- Fixed axle for a roller that carries the upper run of a rubber track.
- It stands between two steel posts, 200 apart inside, and is held by an M16 x 35 bolt through each: 8 mm of post and a 3 mm washer.
- Two 6205 ball bearings (25 x 52 x 15) sit on it, their facing sides 68 apart.
- Outside each bearing a hardened sleeve, bore 25 and 51 long, reaches to the post. A lip seal runs on it, so it must be centred closely.
- The bolts have to clamp posts, sleeves and inner rings into one stack.
- Load: 1.65 kN at the roller, shocks included.
- Mud and water outside the seals. 600 a year.

The stack must be clamped, not the axle. From the middle outwards it measures 34 + 15 + 51 = 100 on each side. I make the axle 0.15 short at each end, so that the bolts press on the sleeves before the posts reach it.

It is turned from C45. A collar, 30 across and 68 long, sets the bearings apart. The bearing seats are 25. Outside them the diameter drops to 24.96, so that bearing and sleeve slide on easily while the sleeve is still centred for its seal.

Each end is tapped M16, 28 deep; the bolt uses 24. That leaves 4.5 mm of wall around the thread. Bending is mild: 825 N × 58.5 mm = 48 N m at the bearing, or 31 MPa on a solid 25 mm section. Zinc plating protects it in storage and at the ends.

The part in OpenSCAD (millimetres):

```openscad
// Top axle.

$fn = 96;
eps = 0.01;

COARSE = 2;  // pitch of M16
ROLLER_W = 114;
BEAM_W = 200;
BEARING_BORE = 25;
BEARING_W = 15;
SEAL_ROOM = 8;

end = BEAM_W / 2 - 0.15;
collar = ROLLER_W / 2 - SEAL_ROOM - BEARING_W;
seat = collar + BEARING_W;
pilot = BEARING_BORE - 0.04;  // f7: it centres the spacers
edge = 0.8;

// (diameter, z) corners of the upper half
upper = [
    [30, collar],
    [BEARING_BORE, collar],
    [BEARING_BORE, seat - 1],
    [pilot, seat],
    [pilot, end - edge],
    [pilot - 2 * edge, end],
    [0, end]
];

// The corners of a round piece that is alike at both ends, from those of its upper half.
function both_ends(upper) = concat(
    [for (i = [len(upper) - 1 : -1 : 0]) [upper[i][0], -upper[i][1]]],
    upper
);

// A round piece, from (diameter, z) corners.
module turned(corners) {
    rotate_extrude()
        polygon([for (c = corners) [c[0] / 2, c[1]]]);
}

// A blind thread down from the origin, with the run-out of its core hole.
module tap_hole(d, pitch, depth) {
    translate([0, 0, -depth])
        cylinder(d = d, h = depth + eps);
    translate([0, 0, -depth - 3 * pitch])
        cylinder(d = d - pitch, h = depth + 3 * pitch + eps);
}

difference() {
    turned(both_ends(upper));
    for (way = [0, 180])
        rotate([way, 0, 0])
            translate([0, 0, end])
                tap_hole(16, COARSE, 28);
}
```
